A lever 12.8 mm wide, with a Ø5 bore, rocks through 14.5° on this pin about two million times between overhauls. It presses on the pin with 200 N. The pin sits in an aluminium fork. Measured from the fork's front face, the front cheek runs from 0 to 6.5 mm and the rear one from 19.5 to 26 mm. The hole is Ø5 to a depth of 22.1, Ø4.8 to a flat seat at 22.6, then M3 through to the rear face. Nothing may stand out at the front, and a fitter must be able to remove the pin from there with a hand tool. Grease and plastic dust are present, at up to 60 °C. The yearly need is 1,000.

The lever rubs on the pin for millions of strokes, so the journal must be hard and smooth. I turn it from 42CrMo4, induction harden the journal and zinc plate the pin. The journal is ground last, down to bare hardened steel, because soft zinc would rub off into the grease. At Ø4.97 it has 0.03 of play.

The thread only retains the pin. A shoulder 22.3 from the head lands on the seat, which leaves the head 0.3 below the front face and keeps the cheeks from being squeezed together. Ahead of the journal, a Ø4.4 nose 0.6 long leads the pin in and clears the narrower Ø4.8 end of the hole.

That leaves 2.2 mm of journal bearing in the rear cheek. It takes about 111 of the 200 N, so the pressure is 111/(2.2 × 4.97) = 10 MPa, which is low for greased aluminium.

A 2.5 mm hexagon socket, 2.2 deep, takes the key. Its pilot hole goes 0.5 deeper to make room for the broach's chips.

The part in CadQuery (millimetres):

```python
"""Pivot pin. The socket's face lies on z = 0, the thread points to -z."""

import math
import cadquery as cq

HEAD_AF = 26
PIVOT_D = 5
PIVOT_SEAT = 9.6
M3 = 3
PIN_PLAY, PIN_CHAMFER, PIN_SUNK = 0.03, 0.3, 0.3
PIN_L = 26  # the thread's chamfer stands out of the rear flat
PIN_NOSE_D, PIN_NOSE_L = 4.4, 0.6  # with its chamfer it leads the pin in and clears the reamer's lead
PIN_NECK_D, PIN_NECK_L = 2.3, 1  # thread relief
PIN_SOCKET_AF, PIN_SOCKET_L = 2.5, 2.2
PIN_PILOT_D, PIN_PILOT_L = 2.55, 2.7  # chip room under the socket
DRILL_POINT = 140


def tan(degrees):
    return math.tan(math.radians(degrees))


def drill_point(diameter):
    return diameter / 2 / tan(DRILL_POINT / 2)


SEAT_DEPTH = HEAD_AF / 2 + PIVOT_SEAT
PIN_SHOULDER = SEAT_DEPTH - PIN_SUNK


def turned(points):
    """A round piece from the half section through points (radius, z)."""
    return cq.Workplane("XZ").polyline(points).close().revolve(360, (0, 0, 0), (0, 1, 0))


def mouth(diameter):
    """A 90 degree countersink, down from the origin."""
    return turned([(0, 0), (diameter / 2, 0), (0, -diameter / 2)])


r = (PIVOT_D - PIN_PLAY) / 2
pin = turned([
    (0, 0),
    (r - PIN_CHAMFER, 0),
    (r, -PIN_CHAMFER),
    (r, PIN_NOSE_L + PIN_CHAMFER - PIN_SHOULDER),
    (PIN_NOSE_D / 2, PIN_NOSE_L - PIN_SHOULDER),
    (PIN_NOSE_D / 2, -PIN_SHOULDER),
    (PIN_NECK_D / 2, -PIN_SHOULDER),
    (PIN_NECK_D / 2, -PIN_SHOULDER - PIN_NECK_L),
    (M3 / 2, -PIN_SHOULDER - PIN_NECK_L),
    (M3 / 2, PIN_CHAMFER - PIN_L),
    (M3 / 2 - PIN_CHAMFER, -PIN_L),
    (0, -PIN_L),
])
pilot = turned([
    (0, 0),
    (PIN_PILOT_D / 2, 0),
    (PIN_PILOT_D / 2, -PIN_PILOT_L),
    (0, -PIN_PILOT_L - drill_point(PIN_PILOT_D)),
])
socket = (
    cq.Workplane("XY")
    .polygon(6, PIN_SOCKET_AF, circumscribed=True)
    .extrude(-PIN_SOCKET_L)
    .rotate((0, 0, 0), (0, 0, 1), 30)
)

result = pin.cut(pilot).cut(mouth(PIN_SOCKET_AF + 2 * PIN_CHAMFER)).cut(socket)
```
